Job: to back up a die spring that lets a crawler's front wheel recoil from stones.

Requirements
- Sits between two frame plates, 5 thick and 44 apart inside to inside. Openings in them can be cut to suit.
- The spring, 38.4 across, stands on its front face, centred between the plates.
- An M8 bolt comes through the spring on its axis. On the bench, before the frame exists, it must draw the spring down to 84.5 long (1420 N), and then stay set. There is room behind for a nut.
- Spring force in use: up to 2.07 kN.
- A guide sleeve, 20 across and 9 in the bore, sits on the bolt inside the spring. After 8 of recoil it lands on the front face and ends the travel; a hard knock then adds to the spring's force.
- The unit is laid in place as the second plate goes on, with no tools.
- Soil and water.
- 40 a year.

The force runs straight into the two plates, so I let the part hang in them by tenons and use no screws. It is a flat shape from 12 mm 6061: a body 43.4 by 40, which covers the spring, and a tenon 16 high on each side, flush with the plate's outer face. A laser cuts the outline in one pass.

Each tenon passes on 1035 N over 16 x 5 mm, 13 MPa in the plate's edge. Taken as a beam with all the force in its middle, the body sees 1035 x 24.5 / 768 = 33 MPa beside the bolt's hole. When the guide sleeve lands, the knock comes on top. I have no figure for it, but the body only reaches the 240 MPa yield of 6061-T6 at 2.07 x 240 / 33 = 15 kN in all.

That hole is tapped M8 right through. Turning the bolt draws the spring down on the bench without a press, and a nut behind then locks the setting. Corners of 3 on the body and 1 on the tenons keep the part easy to lay in, and it is tumbled to take off the burrs.

CAD program (OpenSCAD, mm):

```openscad
// Recoil abutment. Backs the recoil spring; its two tenons sit in the frame plates.

$fn = 96;
eps = 0.01;

LEAD_IN = 0.5;
FRAME_GAP = 44;
FRAME_T = 5;
TENSION_BAR = 16;
RECOIL_BOLT = [8, 130];
ABUTMENT = [40, 12];
MORTISE_PLAY = 0.3;

height = ABUTMENT[0];
t = ABUTMENT[1];

module rounded_rectangle(size, r) {
    offset(r) offset(delta = -r) square(size, center = true);
}

module abutment() {
    difference() {
        linear_extrude(t) {
            rounded_rectangle([FRAME_GAP - 2 * MORTISE_PLAY, height], 3);
            rounded_rectangle([FRAME_GAP + 2 * FRAME_T, TENSION_BAR], 2 * LEAD_IN);
        }
        // recoil bolt
        translate([0, 0, -eps])
            cylinder(d = RECOIL_BOLT[0], h = t + 2 * eps);
    }
}

abutment();
```
